A small motor is cooled by air drawn in through a grille behind it and thrown outward into a cowl, which turns it forward over the frame. The fan pushes onto a 9.97 mm shaft end with a flat 4 mm off the axis. It stops on a shaft shoulder of 11.8 mm diameter, and a clip groove starts 20 mm behind that shoulder. Measured from the shoulder there are 13 mm of free room forward and 29 mm rearward, inside a cowl of 102 mm. The speed is 2,800 rpm, in room air of 5 to 40 °C; rattling on the shaft isn't acceptable. 3,000 a year.

At 2,800 rpm the rim of an 86 mm fan moves at 12.6 m/s, so centrifugal force hardly loads it and polypropylene is enough. It is injection moulded in one piece.

Nine straight radial blades, 1.8 mm thick at the foot and 1.3 mm at the free edge, stand on a 2 mm disc and face the grille. Straight blades and an open back let the mould pull along the axis without slides. The 86 mm diameter leaves 8 mm all round for air to turn forward.

The hub is 20 mm long, so the clip bears on its end. It stands 1 mm above the blades to let the clip slide on. The D-shaped bore takes the drive on the shaft's flat. Its draft narrows it from 10.28 mm at the clip end to about 9.9 mm at the disc, where it grips the shaft and stops any rattle. A short cone leads the shaft in.

CAD program (build123d, mm):

```python
"""Fan."""

from build123d import *

FAN_D = 86
FAN_H = 19
FAN_HUB = 20
FAN_BLADES = 9
END_D = 10
FLAT = 4
CUT = Mode.SUBTRACT
UP = (Align.CENTER, Align.CENTER, Align.MIN)


def profile(points, plane=Plane.XZ):
    """A closed sketch through the points; a third number rounds that corner."""
    with BuildSketch(plane) as sketch:
        with BuildLine():
            Polyline([p[:2] for p in points], close=True)
        make_face()
        for u, v, radius in (p for p in points if len(p) == 3):
            fillet(sketch.vertices().sort_by_distance((u, v, 0))[0], radius)
    return sketch.sketch


with BuildPart() as part:
    revolve(profile([(0, 0), (FAN_D / 2, 0), (FAN_D / 2 - 0.1, 2), (7.5, 2, 1), (7.2, FAN_HUB), (0, FAN_HUB)]), Axis.Z)
    with BuildSketch(Plane.XY.offset(2)):
        with PolarLocations(FAN_D / 2 - 15, FAN_BLADES):
            SlotOverall(28, 1.8)
    extrude(amount=FAN_H - 2, taper=0.8)
    fillet([e for e in part.edges(Select.LAST) if abs(e.center().Z - 2) < 0.01], 0.6)
    with BuildSketch(Plane.XY.offset(FAN_HUB)):  # the draft makes it a push fit
        Circle(END_D / 2 + 0.14)
        with Locations((FLAT + 0.16, 0)):
            Rectangle(END_D, END_D, align=(Align.MIN, Align.CENTER), mode=CUT)
    extrude(amount=-FAN_HUB, taper=0.55, mode=CUT)
    Cone(END_D / 2 + 0.3, END_D / 2 - 0.3, 1, align=UP, mode=CUT)

result = part.part
```
